- This is the raised cover on the lower half of an analyzer's lift-up door, and the place where the user grips the door.
- Datum: x from the middle, y back from the instrument's front face, z up from the bench.
- It mounts on the door panel's flat face at y 45, which is 211 wide and starts at z 56. M4 screws come through the panel from behind at x ±85, z 76 and 188.
- The door sits in a funnel: 260 wide at y -2, 216 wide at y 45.
- Below the door a fixed strip, x ±76, stands at y 20 and reaches z 54. Fingers come up in front of it.
- Opening pull at z 64: hinges 6 N m, magnets 20 N at 319 mm from the hinge, grip at 346 mm, so (6000 + 20 x 319) / 346 = 36 N.
- Indoor use, in plain view, no visible fixings. 300 a year.

Fingers must pull 36 N from below, so the grip comes first. A band 35 mm high runs across the bottom and stands 2.5 mm proud. Behind it is a pocket 140 mm wide, open underneath. The band is 4 mm thick there, and 18.5 mm remains between it and the strip for the fingers.

The cover is polyurethane, cast in a closed tool and painted. It stands 45 mm off the panel and flares from 211 to 238 mm towards the front, along with the funnel. About 8 mm stays free at each end of the band.

The hollow inside does not follow the flare. It widens slightly towards the back, from 201 to 203 mm, so the core pulls straight out. The sides are therefore solid, up to about 17 mm thick. The top and the front above the band are 4 mm.

Four bosses run back to the panel and hold cast-in M4 inserts. They stand outside the pocket's ends, and their screws enter from behind.

The model, in CadQuery:

```python
"""Loading cover."""

from math import radians, tan
import cadquery as cq

DRAFT = tan(radians(0.5))
DOOR_X = 105.5
DOOR_Y = 45
DOOR_WALL = 4
COVER_X = 119
COVER_Z = (56, 223)
COVER_R = 26
BAND_H = 35
BAND_T = 2.5
INSERT_D, INSERT_L, POCKET_X = 5, 6, 70  # the finger pocket is under the grip band


def box(x0, x1, y0, y1, z0, z1, r):
    """A block between limits, its upright corners rounded by r."""
    return (
        cq.Workplane("XY", origin=(x0, y0, z0))
        .box(x1 - x0, y1 - y0, z1 - z0, centered=False)
        .edges("|Z")
        .fillet(r)
    )


def cover_form(inset, wide):
    narrow = DOOR_X - inset
    return (
        cq.Workplane("XY", origin=(0, 0, COVER_Z[0] + inset))
        .polyline([(-wide, inset), (wide, inset), (narrow, DOOR_Y), (-narrow, DOOR_Y)])
        .close()
        .extrude(COVER_Z[1] - COVER_Z[0] - 2 * inset)
        .edges("|X")
        .edges("<Y")
        .edges(">Z")
        .fillet(COVER_R - inset)
        .edges()
        .filter(
            lambda e: abs(e.Center().x) > 1
            and e.Center().y < DOOR_Y - 1
            and e.Center().z > COVER_Z[0] + 10
        )
        .fillet(1.5)
    )


# looks into the cover from the door side
cover_inserts = cq.Workplane("XZ", origin=(0, DOOR_Y, 132)).rarray(170, 112, 2, 2)

boss_h = DOOR_Y - DOOR_WALL
boss = cq.Solid.makeCone(12 / 2, 12 / 2 + 2 * DRAFT * boss_h, boss_h)
bosses = cover_inserts.eachpoint(lambda loc: boss.moved(loc), True)
insert_holes = cover_inserts.circle(INSERT_D / 2).extrude(INSERT_L)

grip_band = box(-COVER_X - 1, COVER_X + 1, -BAND_T, DOOR_WALL - 1, COVER_Z[0], COVER_Z[0] + BAND_H, 1.5)
# the fingers hook behind the band
pocket = box(-POCKET_X, POCKET_X, DOOR_WALL - BAND_T, DOOR_Y + 10, COVER_Z[0], COVER_Z[0] + BAND_H - DOOR_WALL, 6)

cover = (
    cover_form(0, COVER_X)
    .union(grip_band)
    .cut(cover_form(DOOR_WALL, DOOR_X - DOOR_WALL - 1))
    .cut(pocket)
    .union(bosses)
    .cut(insert_holes)
)

result = cover
```
